Between the elbow and the wrist of a robot arm, this link carries up to 42 N m of bending and has four thin leads running through it. Each neighbour ends in a spigot 67.4 mm across and 22 long, behind a shoulder 73 mm across; the shoulders face each other 249 mm apart. Each spigot has a hole for a 4 mm pin, 11 mm from its shoulder, and both holes must lie on one line so that the joints' axes are parallel. Need: 300 a year, for indoor use.

The link should be light, stiff and flush with its neighbours, so I use drawn 6061-T6 tube, 73 mm across with a 3 mm wall, cut to 249 mm.

Drawn bore isn't accurate enough for a controlled glue line. Both ends are bored to 67.6 mm over 23 mm, which leaves 0.1 mm for epoxy all round and 1 mm beyond the spigot's end. The wall there is 2.7 mm, and 42 N m makes about 4.2 MPa. The glue sees roughly 42,000 / (π × 33.7² × 22) = 0.5 MPa, so neither is near its limit.

A 4.02 mm hole is reamed through the wall 11 mm from each end, both in one jig setting. The pins set the angle between the joints while the glue cures. Chamfers of 0.5 mm lead the spigots in.

CAD program (CadQuery, mm):

```python
"""Forearm tube."""

import cadquery as cq

SLIP = 0.02  # on the diameter of a pin's hole
LEAD = 0.5  # lead-in chamfer
FORE_TUBE_D = 73
TUBE_WALL = 3
FORE_TUBE_X, FORE_TUBE_END = 68, 317
FORE_SPIGOT = 22
LAP_SKIM = 0.3  # on the radius, bored out of a drawn tube where it is bonded
LAP_DOWEL = 4
LAP_DOWEL_AT = 11

FORE_TUBE_LONG = FORE_TUBE_END - FORE_TUBE_X
FORE_TUBE_DOWELS = [(0, z) for z in (LAP_DOWEL_AT, FORE_TUBE_LONG - LAP_DOWEL_AT)]


def forearm_tube_section():
    """Both ends are bored to fit the spigots."""
    outer, bore, lap, long = FORE_TUBE_D / 2, FORE_TUBE_D / 2 - TUBE_WALL, FORE_SPIGOT + 1, FORE_TUBE_LONG
    skimmed = bore + LAP_SKIM
    return (
        cq.Workplane("XZ")
        .polyline([
            (skimmed, LEAD), (skimmed + LEAD, 0),
            (outer - LEAD, 0), (outer, LEAD),
            (outer, long - LEAD), (outer - LEAD, long),
            (skimmed + LEAD, long), (skimmed, long - LEAD),
            (skimmed, long - lap), (bore, long - lap - LAP_SKIM),
            (bore, lap + LAP_SKIM), (skimmed, lap),
        ])
        .close()
    )


tube = forearm_tube_section().revolve(360, (0, 0, 0), (0, 1, 0))
dowel_holes = (
    cq.Workplane("YZ", origin=(FORE_TUBE_D / 2, 0, 0))
    .pushPoints(FORE_TUBE_DOWELS)
    .circle((LAP_DOWEL + SLIP) / 2)
    .extrude(-(TUBE_WALL + 1))
)

result = tube.cut(dowel_holes)
```
